This floor of a 12 kg indoor robot has its underside 72 mm up, inside a skirt of 180 mm inner radius, and 200 are needed a year. From the robot's axis (x sideways, y rearward) it takes casters with M4 holes on 38 mm squares at y ±132, drive brackets at x ±88.7, y −82 and −116, spring seats at (±68, −30), deck posts at (±72, −68) and (±88, 47), a battery cradle at x ±88, y 36.5 and 76.5, eight foot posts 28 and 68° from x on a 165 mm radius, and sensor holders screwed at (161, ±16), turned to 55, 125, 220, 270 and 320°. Wheels of 100 × 24 mm at x ±130, their 50 mm bearing blocks, a 151 × 65 mm battery at y 56.5, a 17 × 10 mm plug at (52, 112) and cables pass through; up to 320 N may land on one foot, and weight this low down helps stability.

Everything meets in one plane, so a single flat plate does the job without a bend. I use 2.5 mm steel: it takes pressed-in studs and nuts, and its roughly 1.4 kg sits where weight steadies the robot.

The disc has a radius of 173 mm, which leaves 8 mm outside the foot posts' centres and 7 mm to the skirt. Wheel slots of 32 × 104 mm give each wheel 4 mm at the sides and at least 2 mm at the ends. They run into openings for the bearing blocks, and a rim 27 mm wide remains outside each wheel at the axle.

The battery window is 152 × 66 mm, 0.5 mm clear all round, so the plate also locates the battery. Two 25 mm holes take cable grommets.

Laser cutting needs no tooling and makes all the openings in one pass. The holes for the pressed studs, cradle nuts and spring seats are then drilled to size in a jig, because pressed parts need true holes. Zinc plating protects the cut edges.

The part in OpenSCAD (millimetres):

```openscad
// Chassis.

$fn = 96;

function corners(x, y, about = [0, 0]) = [for (i = [1, -1], j = [1, -1]) about + [i * x, j * y]];
function polar(radius, angles) = [for (a = angles) radius * [cos(a), sin(a)]];

// clearance holes
CLEAR_2_9 = 3.2;
CLEAR_4 = 4.5;
CLINCH_4 = 5.4;  // holes of clinch nuts and standoffs: no sheet thinner than its screw is tapped
PLATE = 2.5;
EASE = 0.3;  // play of the plug in its opening
TRACK = 260;
MOTOR_X = 97;
BLOCK_FLANGE_D = 50;
CHASSIS_R = 173;
CASTER_Y = 132;
CASTER_PITCH = 19;
STUD_D = 4;
FEET = polar(165, [28, 68, 112, 152, 208, 248, 292, 332]);
ROCKER_Y = -116;
ROCKER_STOP = 34;
BUSH = [10, 4, 15, 1];
HANGER_X = MOTOR_X + PLATE + BUSH[3] + 0.2;
HANGER_Y = ROCKER_Y + ROCKER_STOP / 2;
HANGER_HOLES = [for (y = [ROCKER_STOP / 2, -ROCKER_STOP / 2]) [-12, y]];
PEG_D = 8.7;
SPRINGS = [[68, -30], [-68, -30]];  // 1.9 N/mm each: the tyres carry 75 N, and still 60 N with a caster on a 12.7 sill
CLIFF_ANGLES = [270, 220, 320, 55, 125];
HOLDER_SCREWS = [[161, 16], [161, -16]];
POSTS = [[72, -68], [-72, -68], [88, 47], [-88, 47]];
BATTERY = [151, 65, 95];  // stands behind the axle, in a window of the chassis
BATTERY_Y = 56.5;
BATTERY_PLAY = 0.5;
CRADLE_HOLES = corners(POSTS[2][0], 20, [0, BATTERY_Y]);
CHASSIS_GROMMETS = [[0, -56], [-50, 122]];
GROMMET_D = 25;
SKIRT_PLUG = [17, 10];
SKIRT_PLUG_AT = [52, 112];
WHEEL_SLOT = [32, 104, 6];

function hanger_screws() =
    [for (s = [1, -1], p = HANGER_HOLES) [s * (HANGER_X + p[0]), HANGER_Y + s * p[1]]];

function caster_studs(y) = corners(CASTER_PITCH, CASTER_PITCH, [0, y]);

module rounded_rectangle(x, y, r) {
    offset(r = r) square([x - 2 * r, y - 2 * r], center = true);
}

module holes(points, d) {
    for (p = points) translate(p) circle(d = d);
}

module holder_screws() {
    for (angle = CLIFF_ANGLES) rotate(angle) holes(HOLDER_SCREWS, CLEAR_2_9);
}

linear_extrude(PLATE)
difference() {
    circle(CHASSIS_R, $fn = 360);

    // wheels and bearing blocks rise through these
    for (s = [1, -1]) {
        translate([s * TRACK / 2, 0])
            rounded_rectangle(WHEEL_SLOT[0], WHEEL_SLOT[1], WHEEL_SLOT[2]);
        translate([s * (MOTOR_X + 13), 0])
            rounded_rectangle(30, BLOCK_FLANGE_D + 6, 4);
    }
    translate([0, BATTERY_Y])
        rounded_rectangle(BATTERY[0] + 2 * BATTERY_PLAY, BATTERY[1] + 2 * BATTERY_PLAY, 2);
    translate(SKIRT_PLUG_AT)
        square([SKIRT_PLUG[0] + EASE, SKIRT_PLUG[1] + EASE], center = true);

    holes(concat(POSTS, FEET, hanger_screws()), CLEAR_4);
    holes(CHASSIS_GROMMETS, GROMMET_D);
    holes(CRADLE_HOLES, CLINCH_4);
    holes(concat(caster_studs(-CASTER_Y), caster_studs(CASTER_Y)), STUD_D);
    holes(SPRINGS, PEG_D);
    holder_screws();
}
```
